A robot's lower arm has a cable channel, 47 mm deep, along one flat side. Design its cover, which also carries the two clamps that hold the wires.

Datum: the shoulder axis, x forward, z up the arm. The channel's mouth runs from x −95 to an arc of 1,315 mm radius about (1336, 390). The arm's own edge lies at x −106.3 and on an arc of 1,301.7 mm about the same point, and is rounded at 7 mm. M6 threads stand at (−92, 176), (34, 190), (−92, 390), (16, 390), (−90, 608) and (30, 594). At the front the arm's face slopes away below about z 208, and a boss brings the thread at (34, 190) level with the others.

The clamps hang inside at (−18, 202) and (−18, 554), each on two M5 screws 44 mm apart in x, and are 45 mm deep. Sleeved wires enter at both ends, which stay open. Allow a 100 N tug on a clamp. Hands and passing cables touch the cover. 600 a year.

The threads all lie in one plane, so the cover can be a flat sheet. I take 2 mm S235, laser cut and painted; there is nothing to bend, and no press tool to pay for.

Its outline has to rest on the narrow flat between the channel and the arm's rounded edge. At the rear that flat ends at x −99.3, and the cover stops at −99. At the front its edge is an arc of 1,309 mm radius about the same centre as the arm's, which overlaps the channel by 6 mm and stays just short of the rounding. A straight front edge would either hang over or leave a gap. At the lower front corner, where the flat slopes away, the cover rests on the boss instead.

The sheet runs from z 166 to 618, past all six screws and both clamps. The clamps are screwed to it on the bench, so wires and cover go on together; under the sheet they clear the channel's floor by 2 mm.

Because hands meet it, the edge is broken on both sides on the mill.

CAD program (CadQuery, mm):

```python
"""Arm cover. The origin is on the shoulder axis; x is the brief's x, and y is its z. z = 0 is the side that lies on the arm, and +z points away from the arm."""

import math
import cadquery as cq

CLEARANCE = {3: 3.4, 4: 4.5, 5: 5.5, 6: 6.6, 8: 9, 10: 11, 12: 13.5, 16: 18}

SHEET = 2
ARM_COVER = (36, 186, 6), (1336, 390, -1309), (34, 598, 6), (-92, 612, 6), (-93, 172, 6)
ARM_COVER_BOLTS = (-92, 176), (34, 190), (-92, 390), (16, 390), (-90, 608), (30, 594)
ARM_CLAMPS = (-18, 202), (-18, 554)
CLAMP_BOLTS = (-22, 0), (22, 0)


def tangents(circles):
    """The straight runs of an outline that goes anticlockwise round circles (x, y, r); a negative radius is a hollow."""
    runs = []
    for (x0, y0, r0), (x1, y1, r1) in zip(circles, circles[1:] + circles[:1]):
        angle = math.atan2(y1 - y0, x1 - x0) - math.acos((r0 - r1) / math.hypot(x1 - x0, y1 - y0))
        nx, ny = math.cos(angle), math.sin(angle)
        runs.append(((x0 + r0 * nx, y0 + r0 * ny), (x1 + r1 * nx, y1 + r1 * ny), angle))
    return runs


def outline(circles, plane="XY"):
    """A closed wire of straight runs and arcs round circles."""
    runs = tangents(circles)
    sketch = cq.Workplane(plane).moveTo(*runs[-1][1])
    for (x, y, r), (_, _, before), (leave, end, after) in zip(circles, runs[-1:] + runs, runs):
        middle = before + ((after - before) % math.tau if r > 0 else -((before - after) % math.tau)) / 2
        sketch = sketch.threePointArc((x + r * math.cos(middle), y + r * math.sin(middle)), leave).lineTo(*end)
    return sketch.close()


ARM_CLAMP_HOLES = [(x + u, y + v) for x, y in ARM_CLAMPS for u, v in CLAMP_BOLTS]

result = (
    outline(ARM_COVER)
    .extrude(SHEET)
    .faces(">Z")
    .workplane(origin=(0, 0, 0))
    .pushPoints(ARM_COVER_BOLTS)
    .hole(CLEARANCE[6])
    .faces(">Z")
    .workplane(origin=(0, 0, 0))
    .pushPoints(ARM_CLAMP_HOLES)
    .hole(CLEARANCE[5])
)
```
